Vertical swivel stem for the nose caster of a lawn mower, 6,000 a year.

Heights are from the top edge of the caster's arm, a steel plate 4 mm thick and 14 mm wide, which hangs from the stem:
- A thrust washer, 10.5 mm bore and 20 mm outside, rests on the stem with its underside at 4 mm.
- Two plain bushes of 10 mm bore guide it, from 6 to 16 mm and from 40 to 50 mm.
- A standard E-clip for an 8 mm groove, 1 mm thick, keeps the stem from dropping out above the upper bush.
- The deck leaves room up to 60 mm.
- Worst load: 250 N sideways, 31 mm below the arm's top edge.
- It turns freely through full circles, in wet grass.

Bending at the lower bush sets the diameter. The load acts 42 mm below the bush's middle, so the moment is 10.5 N m. In a 9.9 mm shank that gives 110 MPa, comfortable for a low-carbon steel that also welds well. The 9.9 mm leaves running clearance and room for zinc plating.

The foot is an 18 mm head, 4 mm thick. Its top carries the thrust washer, and its underside leaves 2 mm past each end of the arm for the weld. A head on a plain shank is what cold heading does from wire with hardly any waste; turning it would cut most of an 18 mm bar away.

The clip groove is 8 mm across and starts at 50.6 mm. It lies above the upper bush, where the kerb load no longer bends the stem. Plating follows welding.

CAD program (OpenSCAD, mm):

```openscad
// Caster stem.

$fn = 96;

stem_d = 10;
stem_foot = 80;
stem_head = [18, 4];
stem_top = 136;
socket_z = [87, 129];
stem_groove = socket_z[1] + 1.6 - stem_foot;

r = stem_d / 2 - 0.05;
top = stem_top - stem_foot;

module stem() {
    rotate_extrude()
        polygon([
            [0, 0],
            [stem_head[0] / 2, 0],
            [stem_head[0] / 2, stem_head[1]],
            [r, stem_head[1]],
            [r, stem_groove],
            [4, stem_groove],
            [4, stem_groove + 1.1],
            [r, stem_groove + 1.1],
            [r, top - 0.8],
            [r - 0.8, top],
            [0, top]
        ]);
}

stem();
```
